A tap-off box for busbar trunking must keep out dust and water jets (IP55) where its cover meets its base. Seen from the front, the outer edge of the base's 3 mm wall is 418 x 198 mm, notched 9.6 x 12.6 mm at the two corners beside the cover screws, and the cover's 3 mm wall runs 0.3 mm inside it. Both hold at the low part of the seat: the walls have 0.6 degrees of draft, so at the raised hinge end the base's stands 0.5 mm further out and the cover's 0.5 mm further in. The seat lies 66.7 mm in front of the box's back, then climbs through a 15.3 mm concave and a 52.7 mm convex radius, centred 59 mm from the hinge end, to 114.7 mm there; the shut cover, held only by hinges at that end and two screws at the other, stops 2.8 mm from the seat, and 10,000 boxes a year each need one seal.

The seal has to fill a 2.8 mm gap that climbs 48 mm on its way round, under a cover held only at its ends. Soft foam suits that, because a stiff seal would bow the cover off its seat.

- **Thickness:** 4.5 mm, so the stops leave a squeeze of (4.5 - 2.8) / 4.5 = 38%. Where the cover bows there will be less, which must be tested.
- **Width:** 4.5 mm. Along the low part of the seat the two offset walls together span 3.3 mm, so both land fully on the foam with 1.2 mm to spare. At the raised hinge end their drafts bring the offset to 0.3 + 0.5 + 0.5 = 1.3 mm: the cover's wall still lands fully, but the base's reaches 0.5 mm past the foam's outer edge, and the two pinch the foam over 3 - 1.3 = 1.7 mm of its width instead of 2.7 mm. The ring is still closed there, but with less in hand, so the test must take in that end.
- **Outline:** one closed ring that follows the notches, so the cover screws stay outside the seal.
- **Process:** foamed to its final shape in a shut mould parted along the seat. A flat ring bent into the 15.3 mm radius would have its top face at 10.8 mm, 29% shorter, and would pucker there.

CAD program (FreeCAD, mm):

```python
"""Cover gasket."""

import math

import FreeCAD as App
import Part
from FreeCAD import Vector

FAR = 250
DEPTH = 128
LEFT, RIGHT, HALF = -211, 207, 99  # outside of the wall at the gasket's seat
EDGE_R = 2
RIM_Z = 74
REBATE = 7.3
GASKET_T = 4.5
CHEEK_X, CHEEK_Z, CHEEK_R, CHEEK_BLEND = 148, 62, 60, 8
CHEEK_TOP = CHEEK_Z + CHEEK_R
SCREW_X, SCREW_Y, NOTCH = -206, 91, 4.6


def prism(points, r):
    """An upright prism on a polygon with rounded corners."""
    corners = [Vector(x, y, 0) for x, y in points]
    solid = Part.Face(Part.makePolygon([*corners, corners[0]])).extrude(Vector(0, 0, DEPTH))
    return solid.makeFillet(r, [e for e in solid.Edges if e.BoundBox.ZLength > DEPTH / 2])


def both(points):
    """The points, then their mirror images below the X axis."""
    return [*points, *[(x, -y) for x, y in reversed(points)]]


def seal_line(grow, corner=1.5):
    """The sealed wall seen from the front: it passes inside the two cover screws."""
    x, y = SCREW_X + NOTCH - grow, SCREW_Y - NOTCH + grow
    return prism(both([(RIGHT + grow, HALF + grow), (x, HALF + grow), (x, y + corner), (x - corner, y), (LEFT - grow, y)]), EDGE_R)


def seam(drop):
    """Seen from above, all that lies more than drop behind the rim. The rim climbs round the cheeks."""
    cheek_r, blend_r = CHEEK_R - drop, CHEEK_BLEND + drop
    # the blend touches both the rim and the cheek
    blend_z = RIM_Z + CHEEK_BLEND
    lean = math.asin((blend_z - CHEEK_Z) / (CHEEK_R + CHEEK_BLEND))
    blend_x = CHEEK_X - (CHEEK_R + CHEEK_BLEND) * math.cos(lean)

    def on_circle(x, z, r, angle):
        return Vector(x + r * math.cos(angle), -FAR, z + r * math.sin(angle))

    rim_start = Vector(-2 * FAR, -FAR, RIM_Z - drop)
    rim_end = Vector(blend_x, -FAR, RIM_Z - drop)
    blend_mid = on_circle(blend_x, blend_z, blend_r, -(math.pi / 2 + lean) / 2)
    cheek_start = on_circle(CHEEK_X, CHEEK_Z, cheek_r, math.pi - lean)
    cheek_mid = on_circle(CHEEK_X, CHEEK_Z, cheek_r, (math.pi * 3 / 2 - lean) / 2)
    cheek_end = Vector(CHEEK_X, -FAR, CHEEK_TOP - drop)
    top_end = Vector(2 * FAR, -FAR, CHEEK_TOP - drop)
    low_right = Vector(2 * FAR, -FAR, -FAR)
    low_left = Vector(-2 * FAR, -FAR, -FAR)

    outline = Part.Wire([
        Part.LineSegment(rim_start, rim_end).toShape(),
        Part.Arc(rim_end, blend_mid, cheek_start).toShape(),
        Part.Arc(cheek_start, cheek_mid, cheek_end).toShape(),
        Part.LineSegment(cheek_end, top_end).toShape(),
        Part.LineSegment(top_end, low_right).toShape(),
        Part.LineSegment(low_right, low_left).toShape(),
        Part.LineSegment(low_left, rim_start).toShape(),
    ])
    return Part.Face(outline).extrude(Vector(0, 2 * FAR, 0))


gasket = seal_line(0).cut(seal_line(-GASKET_T))
gasket = gasket.common(seam(REBATE - GASKET_T))
gasket = gasket.cut(seam(REBATE))

result = gasket.removeSplitter()
Part.show(result)
```
